An operator sets the infeed of a tool grinder by eye, from a dial behind the handwheel. One turn of the feed screw moves the work 2 mm, and the dial must show 0.025 mm or finer.

Distances are in mm along the screw's axis, from the inner end of the handwheel's steel bush, outward positive.

- Bush: the dial sits on its first 10, which are 23.95 in diameter and plain. It must be possible to set zero at any angle.
- Two locknuts, 25 in diameter, turn with the screw from -11 to -1.
- Fixed index ring: 58 in diameter, front face at -9. Its line ends at that face.
- Handwheel: its hub begins at 10.
- Load: only the operator's fingers.
- Surroundings: dry abrasive dust and oily hands.
- Quantity: 300 a year.

A hundred divisions on a 2 mm lead give 0.02 mm each. On a diameter of 58 mm the marks stand 1.8 mm apart, wide enough to read by eye, and the dial is flush with the index ring. The marks start at the edge next to that ring. They are 3 mm long, with every fifth one 5 mm.

Between index ring and handwheel there are 19 mm. The dial takes 18 and keeps 0.5 mm free on each side. The locknuts lie in the same space, so the rear half is hollowed to 32 mm over a depth of 9. The front half has the 24 mm bore that sits on the bush.

An M5 set screw, in the middle of that bore's length, grips the plain bush. Loosened, it lets the dial turn to zero anywhere. Its hole is opened to 6 mm near the rim, which leaves 10 mm of thread.

The dial carries no load, so it is turned from aluminium, engraved and anodised.

The part in CadQuery (millimetres):

```python
"""Cross dial. z = 0 is its face next to the index ring, at -8.5 from the bush's inner end; z runs outward."""

import cadquery as cq

TICK_CUTTER = 1
TICK_DEPTH = 0.2
TICK_LENGTHS = (3, 5)
DIAL_TICKS = 100
BUSH_D = 24
DIAL_H = 18
DIAL_SCREW_Z = 13.5
CROSS_DIAL_D = 58
DIAL_THREAD_R = 22


def rim_ticks(body, d, count):
    """Engraves a rim upward from z = 0; every fifth tick is long."""
    r = d / 2 + TICK_CUTTER / 2 - TICK_DEPTH
    for length, number in zip(TICK_LENGTHS, (count, count // 5)):
        ticks = (
            cq.Workplane("XY")
            .polarArray(r, 90, 360, number)
            .circle(TICK_CUTTER / 2)
            .extrude(length)
        )
        body = body.cut(ticks)
    return body


d = CROSS_DIAL_D

ring = (
    cq.Workplane("XZ")
    .polyline([(16, 0), (d / 2, 0), (d / 2, DIAL_H), (BUSH_D / 2, DIAL_H), (BUSH_D / 2, 9), (16, 9)])
    .close()
    .revolve(360, (0, 0, 0), (0, 1, 0))
)

# every rim but the inner corner of the recess
ring = (
    ring.edges("%CIRCLE")
    .filter(lambda e: e.radius() < BUSH_D / 2 + 1 or not 1 < e.Center().z < DIAL_H - 1)
    .chamfer(0.5)
)

screw_hole = cq.Workplane("YZ", origin=(0, 0, DIAL_SCREW_Z)).circle(5 / 2).extrude(-d / 2)
screw_mouth = cq.Workplane("YZ", origin=(-DIAL_THREAD_R, 0, DIAL_SCREW_Z)).circle(6 / 2).extrude(-d / 2)
ring = ring.cut(screw_hole).cut(screw_mouth)

result = rim_ticks(ring, d, DIAL_TICKS)
```
